A saw's control box hangs on its moving head by this part. The datum is a corner of the box: x along its 170 mm end plate, y into the box from that plate, z up from its back.

- The end plate is 1.5 mm mild steel, 70 mm high in z, and is the only face free for this part.
- The head offers two flat bosses with M8 threads at (22, −19) and (74, −19), their tops at z = 58 mm.
- The box weighs about 2 kg with its gear. Someone may also lean on its switch with 100 N along z, at y = 80 mm.
- The head swings at every cut, and there is oil mist about.
- The box must stay sealed, so nothing may pierce it.
- 400 a year.

The box may not be pierced, so the bracket is welded to its end plate. That asks for mild steel, and I fold it from one 3 mm laser-cut piece.

A wall 83 mm long lies flat on the end plate, which spreads the load over the thin sheet. At the top it turns outward into a flange whose underside is at 58 mm, on the bosses. Two 9 mm holes take M8 screws, with washers clear of the bend. A second fold at one end makes a 36 mm wing, standing out from the plate; it stops 4 mm short of the flange, so the two bends don't meet.

The worst load is the hand on the switch. 100 N acts 99 mm from the screws, 9,900 N·mm. Across the holes 65 mm of flange remain, with 97 mm³: 102 MPa, under half the steel's yield. In 2 mm sheet it would be 230 MPa, right at yield.

The model, in CadQuery:

```python
"""Box bracket."""

import cadquery as cq

BEND_R = 2
BOX_LEG, BOX_LEG_T, BOX_BOLTS = 58, 3, [(22, -19), (74, -19)]


def bend(sheet, inside, outside, t):
    """Rounds the inside and outside edges of a folded sheet, picked by their midpoints."""
    r = max(BEND_R, t)
    return (
        sheet.edges(cq.selectors.NearestToPointSelector(inside)).fillet(r)
        .edges(cq.selectors.NearestToPointSelector(outside)).fillet(r + t)
    )


t = BOX_LEG_T
x0, x1 = 2 * t + 1, 90
z0, z1 = 4, BOX_LEG - t - 1

# Back wall and top
top = (
    cq.Workplane("YZ", origin=(x0, 0, 0))
    .polyline([
        (0, z0), (0, BOX_LEG + t), (-28.5, BOX_LEG + t),
        (-28.5, BOX_LEG), (-t, BOX_LEG), (-t, z0),
    ])
    .close()
    .extrude(x1 - x0)
)
top = bend(top, ((x0 + x1) / 2, -t, BOX_LEG), ((x0 + x1) / 2, 0, BOX_LEG + t), t)

# Side wall
side = (
    cq.Workplane("XY", origin=(0, 0, z0))
    .polyline([(10, 0), (0, 0), (0, -36), (t, -36), (t, -t), (10, -t)])
    .close()
    .extrude(z1 - z0)
)
side = bend(side, (t, -t, (z0 + z1) / 2), (0, 0, (z0 + z1) / 2), t)

# Bolt holes
bolts = (
    cq.Workplane("XY", origin=(0, 0, BOX_LEG))
    .pushPoints(BOX_BOLTS)
    .circle(9 / 2)
    .extrude(t)
)

result = top.union(side).cut(bolts)
```
